- Middle section of a small servo's case, holding the motor and carrying off its heat: 1 W steady, 10 W for 0.6 s.
- Datum: centre of the plan, Z up from the lower face. Outside 40 x 20, corners R2, 20 high.
- Motor 17 diameter, 18 long, axis at X -9.8, front face at Z 19, bonded in from below.
- Gear deck above: plate 38.08 x 18.08, corners about R1.2, underside at Z 19. The base's spigot has the same plan and enters 0.8. A gasket seals on each end face.
- Sensor 9 x 11 at X 10 hangs from the deck, with fences to Y ±6.6 and 4.4 screw heads at X 3.75 and 16.25. Wires run down past it.
- Four 2 mm screws pass through at X ±17.3, Y ±7.3. Two M1.6 screws enter from above at X 3.2, Y ±7.7, tips at Z 15.4.
- Outdoors, spray. 20,000 a year.

Everything but the end rebates and two threads runs straight through, so one extruded section does most of the work. It is 6063, which extrudes well and conducts the motor's heat, sawn, milled at the ends and bored for the motor, then anodised against spray.

The motor bore is 17.1, leaving 0.05 all round for adhesive, with 1.45 of metal at each side. An extruded bore can stray by more than that, so the die makes it 16.6 and it is bored to size. A 1.4 cradle wall divides motor from sensor bay, whose outer walls are 1.3.

The screw passages are 2.4 channels open to the inside, so the die needs no slender separate cores for them. Two bosses grow from the side walls for the M1.6 screws, tapped 4.4 deep. The screws engage 3.6, over two diameters.

Rebates 0.8 deep below and 1.0 above leave a 0.8 rim for the gaskets. Their plan is 38.4 x 18.4, which gives the moulded neighbours 0.16 a side for scatter and swelling. Their floors are hard stops, so the screws can't crush the gaskets.

The part in build123d (millimetres):

```python
"""Middle case. Its lower face is at Z 4 here, so take 4 off for heights from that face."""

import math
from build123d import *

LENGTH, WIDTH, CORNER_R = 40, 20, 2
BASE_H, GASKET_GAP, MIDDLE_H = 3.6, 0.4, 20
MIDDLE_Z = BASE_H + GASKET_GAP
MIDDLE_TOP = MIDDLE_Z + MIDDLE_H
RIM = 0.8
REGISTER_R = 1.2
STAGES = {1: (0.3, 12, 48, 1.2), 2: (0.3, 15, 45, 1.4), 3: (0.4, 13, 32, 2.0), 4: (0.4, 14, 40, 3.5)}
CENTRES = {n: m * (z1 + z2) / 2 for n, (m, z1, z2, _) in STAGES.items()}
OUTPUT_X = 10
CENTRE_X = OUTPUT_X - CENTRES[4]
MOTOR_X = CENTRE_X - CENTRES[1]
CASE_SCREW_X = 17.3
CASE_SCREW_Y = 7.3
CASE_SCREWS = [(sx * CASE_SCREW_X, sy * CASE_SCREW_Y) for sx in (1, -1) for sy in (1, -1)]
TOP_SCREW_D = 1.6
TOP_SCREW_X = 3.2
TOP_SCREW_Y = 7.7
TOP_SCREWS = [(TOP_SCREW_X, s * TOP_SCREW_Y) for s in (1, -1)]
TOP_TAP_DRILL = 1.25
TOP_TAP_DEPTH = 4.4
TOP_DRILL_DEPTH = 5.6
BASE_REBATE = 0.8
MIDDLE_WALL, CRADLE_WALL, CRADLE_END, DIE_R = 1.3, 1.4, -16, 0.4
MOTOR_BORE = 17.1
CHANNEL_D, CHANNEL_MOUTH, TAP_BOSS_D = 2.4, 1.6, 4
DECK_REBATE = 1
DECK_Z = MIDDLE_TOP - DECK_REBATE


def level(z, down=False):
    return Plane((0, 0, z), x_dir=(1, 0, 0), z_dir=(0, 0, -1 if down else 1))


def rounded(z, length, width, r, x=0, down=False):
    with BuildSketch(level(z, down)) as sketch:
        with Locations((x, 0)):
            RectangleRounded(length, width, r)
    return sketch.sketch


def outline(z, inset=0, r=CORNER_R, down=False):
    """The plan of the case, set in by inset."""
    return rounded(z, LENGTH - 2 * inset, WIDTH - 2 * inset, r, down=down)


def discs(z, d, places=((0, 0),), down=False):
    with BuildSketch(level(z, down)) as sketch:
        with Locations(*places):
            Circle(d / 2)
    return sketch.sketch


def middle_profile(bore=MOTOR_BORE):
    """The extruded section: motor cradle, sensor bay, open screw channels and two bosses for the top screws."""
    inner_l, inner_w = LENGTH - 2 * MIDDLE_WALL, WIDTH - 2 * MIDDLE_WALL
    with BuildSketch(mode=Mode.PRIVATE) as bay:
        with Locations((CENTRE_X - 2, 0)):
            Rectangle(inner_l / 2 - CENTRE_X + 2, inner_w, align=(Align.MIN, Align.CENTER))
        with Locations((MOTOR_X, 0)):
            Circle(MOTOR_BORE / 2 + CRADLE_WALL, mode=Mode.SUBTRACT)
        with Locations(*[(x - 3, y) for x, y in TOP_SCREWS]):
            SlotCenterToCenter(6, TAP_BOSS_D, mode=Mode.SUBTRACT)
        with Locations(*CASE_SCREWS[:2]):
            Circle(CHANNEL_D / 2 + 1.1, mode=Mode.SUBTRACT)
        fillet(bay.vertices(), 2 * DIE_R)
        for x, y in CASE_SCREWS[:2]:
            with Locations((x, y)):
                Circle(CHANNEL_D / 2)
            with Locations(Location((x, y), math.copysign(45, y))):
                Rectangle(CHANNEL_D + 1, CHANNEL_MOUTH, align=(Align.MAX, Align.CENTER))
    with BuildSketch() as profile:
        RectangleRounded(LENGTH, WIDTH, CORNER_R)
        add(bay.sketch, mode=Mode.SUBTRACT)
        with Locations((MOTOR_X, 0)):
            Circle(bore / 2, mode=Mode.SUBTRACT)
        with Locations((-inner_l / 2, 0)):
            RectangleRounded(CRADLE_END + inner_l / 2, 2 * CASE_SCREW_Y, 1, align=(Align.MIN, Align.CENTER), mode=Mode.SUBTRACT)
        with Locations(*CASE_SCREWS[2:]):
            Circle(CHANNEL_D / 2, mode=Mode.SUBTRACT)
    return profile.sketch


with BuildPart() as case:
    extrude(middle_profile().moved(Pos(0, 0, MIDDLE_Z)), MIDDLE_H)
    extrude(outline(MIDDLE_Z, RIM, REGISTER_R), BASE_REBATE, mode=Mode.SUBTRACT)
    extrude(outline(DECK_Z, RIM, REGISTER_R), DECK_REBATE, mode=Mode.SUBTRACT)
    extrude(discs(DECK_Z, TOP_SCREW_D, TOP_SCREWS, down=True), TOP_TAP_DEPTH, mode=Mode.SUBTRACT)
    extrude(discs(DECK_Z, TOP_TAP_DRILL, TOP_SCREWS, down=True), TOP_DRILL_DEPTH, mode=Mode.SUBTRACT)

result = case.part
```
